Each armrest of a wheelchair has a beech pad, 45 mm wide and 14 thick, and a single steel post 25 mm square; the piece wanted here carries the pad on the post. From the post's axis the pad reaches 115 mm forward and 165 back, takes an M6 countersunk screw from above on the axis, and has pilot holes for 4 mm wood screws in its underside at 70 forward and 100 back. A sitter getting up may put 760 N on the pad's rear end, and ten are needed each year.

Bending behind the post decides this piece. With 760 N on the pad's end, 152 mm behind the post's face, there are 116 Nm. Steel flat of 30 by 10 and the beech pad bend together, and by their stiffness the steel takes about 80 percent. That gives 185 MPa of S235's 235. An 8 mm flat would come to about 240 and bend for good.

The flat is sawn to 200 mm, from 85 ahead of the post to 115 behind it, so it ends 15 mm beyond each wood screw. It is narrower than the pad and stays out of sight under it.

The middle hole is tapped M6 for the pad's main screw, after the plate is welded to the post. The two 4.5 mm holes are countersunk from below, so no screw head catches a sleeve or a hand.

CAD program (FreeCAD, mm):

```python
"""Arm plate. z runs to the rear from the post's axis, y is up from the middle of the thickness."""

import FreeCAD as App
import Part
from FreeCAD import Vector

CLEAR = {3: 3.4, 4: 4.5, 5: 5.5, 6: 6.6, 8: 9}  # clearance holes
ARM_PLATE_W, ARM_PLATE_T, ARM_PLATE_ENDS, PAD_SCREWS, PAD_SCREW_HEAD = 30, 10, (-85, 115), (-70, 100), 8  # the plate bears the armrest's load out to the pad's ends
Y = Vector(0, 1, 0)


def through(d, direction, points, length=60):
    """Holes through the piece that is being built, centred on the points."""
    return [Part.makeCylinder(d / 2, length, point - direction * (length / 2), direction) for point in points]


def countersink(d, direction, points):
    return [Part.makeCone(d / 2, 0, d / 2, point, direction) for point in points]


start, end = ARM_PLATE_ENDS
plate = Part.makeBox(ARM_PLATE_W, ARM_PLATE_T, end - start, Vector(-ARM_PLATE_W / 2, -ARM_PLATE_T / 2, start))
plate = plate.cut(through(6, Y, [Vector(0, 0, 0)]))  # M6
plate = plate.cut(through(CLEAR[4], Y, [Vector(0, 0, z) for z in PAD_SCREWS]))
plate = plate.cut(countersink(PAD_SCREW_HEAD, Y, [Vector(0, -ARM_PLATE_T / 2, z) for z in PAD_SCREWS]))

result = plate.removeSplitter()
Part.show(result)
```
